- Job: removable floor of a camera cart's frame; it carries the battery and electronics and drops out with them.
- Datum: centre line x = 0; y forward; top face against two rails.
- Rails: 8 mm wide, centred at x ±142, M4 threads at y −335, −215, −60, 125. The rails end at y −359.
- Fixed plate ahead: edge at y 150, with a notch 216 wide reaching to y 205.6.
- Battery: 210 × 165 mm, 4.3 kg, centred at y 122.5. Strap screws M4 at (±120, 102.5), chock screws M4 at (±38, 28).
- Eight modules, 1.3 kg together, M4 pairs (x, x; y): −121, 11; −85. 36, 124; −95. −101, −49; 0. −34, 34; 2. 24, 86; −25. −125.5, −18.5; −305. 21, 123; −305. 74, 126; −235.
- Circuit board: M3 at (−70 and 30, −259 and −213).
- Two motors lie across at y −168 and need air from below.
- Bumps: 3 g. Indoors. 20 a year.

Everything that must come out together hangs on this one piece, so I make it a flat plate with every thread in it. It is 4 mm 6061-T6, laser-cut, then drilled and tapped. Four millimetres gives an M4 screw nearly six threads, which saves loose nuts under the electronics.

Strength doesn't set the thickness. At 3 g the battery's 127 N gives 127 × (276 / 4 − 210 / 8) = 5,400 N mm between the rails, about 19 MPa on the 109 mm of plate under it that reaches them.

The battery reaches past y 150, so a tongue 214 mm wide runs forward to y 205 in the neighbour's notch. It has 1 mm each side and 0.6 mm at the end, and drops straight down. The body is 298 mm wide and covers both rails. Eight clearance holes take the rail screws. Nine slots of 44 × 6 mm let air up to the motors.

The model, in FreeCAD:

```python
"""Belly pan. z = 0 is its underside; the top face, against the rails, is at z = 4."""

import math
import FreeCAD as App
import Part
from FreeCAD import Vector

CLEAR = {2: 2.4, 2.5: 2.9, 3: 3.4, 4: 4.5, 5: 5.5, 6: 6.6, 8: 9.0}


def both(*points):
    """Each point on the left, then on the right."""
    return [(side * p[0], *p[1:]) for side in (-1, 1) for p in points]


PLATE = 8
PAN_T = 4
DECK_REAR = -356
RAIL_X = 138
RAIL_OUT, RAIL_MID = RAIL_X + PLATE, RAIL_X + PLATE / 2
PAN_FRONT = 150
TONGUE = (107, 205)
PAN_SCREW_Y = (-335, -215, -60, 125)
MOTOR_Y = -168.2
MODULES = {
    "Wheel driver": (-55, -85, 120, 80, 28, 380, "dual brushless servo driver 24 V 2 x 20 A with brake outputs and brake release input, CAN"),
    "Lift driver": (80, -95, 76, 56, 22, 200, "closed-loop stepper driver 24 V 5 A with brake output, CAN"),
    "Contactor": (-75, 0, 40, 35, 32, 130, "DC contactor 50 A, coil 12 V 2 W"),
    "Junction block": (0, 2, 56, 24, 20, 50, "junction block with six keyed sockets for the stop circuit, 12 V 5 A and CAN"),
    "Converter": (55, -25, 50, 36, 20, 110, "DC-DC converter 24 V to 12 V 6 A, fused"),
    "Computer": (-72, -305, 95, 65, 28, 240, "fanless computer 12 V 10 W with Ethernet and CAN"),
    "Network switch": (72, -305, 90, 60, 22, 190, "five-port Ethernet switch 12 V 3 W"),
    "Radio receiver": (100, -235, 40, 26, 14, 25, "radio-control receiver 2.4 GHz 5 V with aerial socket"),
}
BATTERY = (210, 165, 62)
BATTERY_Y = 122.5
STRAP_SCREWS = both((BATTERY[0] / 2 + 15, BATTERY_Y - 20))
CHOCK_Y = BATTERY_Y - BATTERY[1] / 2
CHOCK_SCREWS = both((38, CHOCK_Y - 12))
CONTROLLER_AT = (-20, -236)
CONTROLLER_HOLES = both((50, 23), (50, -23))


def outline(corners):
    """A face through corners (x, y, radius)."""
    arcs = []
    for k, (x, y, r) in enumerate(corners):
        at = Vector(x, y, 0)
        back, ahead = [(Vector(*corners[j % len(corners)][:2], 0) - at).normalize() for j in (k - 1, k + 1)]
        half = back.getAngle(ahead) / 2
        run = r / math.tan(half)
        middle = at + (back + ahead).normalize() * (r / math.sin(half) - r)
        arcs.append((at + back * run, middle, at + ahead * run))
    edges = []
    for arc, following in zip(arcs, arcs[1:] + arcs[:1]):
        edges.append(Part.Arc(*arc).toShape())
        edges.append(Part.LineSegment(arc[2], following[0]).toShape())
    return Part.Face(Part.Wire(edges))


def symmetric(half):
    return outline(half + [(-p[0], *p[1:]) for p in half[::-1]])


def holes(points, d):
    """Cylinders through the pan at the points."""
    return [Part.makeCylinder(d / 2, PAN_T, Vector(x, y, 0)) for x, y in points]


def slot(x, y, length, width):
    """A slot through the pan, long in y, centred at (x, y)."""
    r, h = width / 2, length / 2 - width / 2
    a, b = Vector(x + r, y - h, 0), Vector(x + r, y + h, 0)
    c, d = Vector(x - r, y + h, 0), Vector(x - r, y - h, 0)
    wire = Part.Wire([
        Part.LineSegment(a, b).toShape(),
        Part.Arc(b, Vector(x, y + h + r, 0), c).toShape(),
        Part.LineSegment(c, d).toShape(),
        Part.Arc(d, Vector(x, y - h - r, 0), a).toShape(),
    ])
    return Part.Face(wire).extrude(Vector(0, 0, PAN_T))


PAN_SCREWS = both(*[(RAIL_MID, y) for y in PAN_SCREW_Y])
MODULE_SCREWS = [(x + way * (length / 2 + 6), y) for x, y, length, *_ in MODULES.values() for way in (-1, 1)]
STANDOFFS = [(CONTROLLER_AT[0] + x, CONTROLLER_AT[1] + y) for x, y in CONTROLLER_HOLES]

pan = symmetric([(RAIL_OUT + 3, DECK_REAR, 3), (RAIL_OUT + 3, PAN_FRONT - 0.6, 3), (TONGUE[0], PAN_FRONT - 0.6, 3), (*TONGUE, 3)]).extrude(Vector(0, 0, PAN_T))
cuts = holes(PAN_SCREWS, CLEAR[4])
cuts += holes(MODULE_SCREWS + STRAP_SCREWS + CHOCK_SCREWS, 4)
cuts += holes(STANDOFFS, 3)
cuts += [slot(x, MOTOR_Y, 44, 6) for x in range(-100, 101, 25)]  # vents under the motors

result = pan.cut(cuts)
Part.show(result)
```
